A flat steel-floored case protects glass optics in a cabinet tray. It needs a lid that closes its top and long sides for good. Heights are from the underside of the base.

1. The base is a U-shaped trough 60 mm long and 26.8 mm wide outside. Its walls end at 3.5 mm, and its lower edges are rounded to 1 mm.
2. Rubber end pieces stand above those walls, 27.0 mm wide and up to 4.0 mm high, with top corners of 0.5 mm radius. The lid must meet them closely enough to keep dust out.
3. A thumb may press with 50 N anywhere, also where nothing props the lid. Glass lies 0.75 mm beneath it there.
4. The tray clip accepts a closed case of up to 62 x 30 x 5 mm, and the base must rest flat.
5. Conditions are -40 to +85 °C and damp air.
6. 50,000 a year, at low cost.

The lid must be stiff in at most 1 mm of height, so I choose stainless 304, 0.5 mm thick. It needs no coating in damp air, and 50,000 a year suits a progressive stamping die.

Taking a 30 mm strip as a beam over the 27 mm span, with the thumb spread over 15 mm, 50 N gives about 195 MPa and 0.3 mm of sag. That clears the glass. Sheet of 0.4 mm would reach 305 MPa and yield.

The section is a plain U, 28 mm wide outside and 27 inside. That leaves 0.1 mm a side over the base for silicone adhesive. The 0.5 mm inside bends match the rubber's corners and begin level with the top of the base's walls.

The skirts are 4.4 mm high. With the top at 4.5 mm they end 0.1 mm above the underside, so the case rests on its base. They lap the flat of each wall by 2.5 mm over the full 60 mm.

The part in CadQuery (millimetres):

```python
"""Cover, drawn upside down: its top face lies at z = 0 and its skirts rise from there. In the closed case, z = 0 is 4.5 mm above the underside of the base."""

import cadquery as cq

CASE_L = 60
CASE_W = 28
SKIRT_H = 4.4
SHEET = 0.5
BEND_R = SHEET  # the long edges are as sharp as 304 bends
width = CASE_W
height = SKIRT_H

inside = (
    cq.Workplane("XY", origin=(0, 0, SHEET))
    .box(CASE_L, width - 2 * SHEET, height, centered=(True, True, False))
    .edges("|X and <Z")
    .fillet(BEND_R)
)

sheet = (
    cq.Workplane("XY")
    .box(CASE_L, width, height, centered=(True, True, False))
    .edges("|X and <Z")
    .fillet(BEND_R + SHEET)
    .cut(inside)
)

result = sheet
```
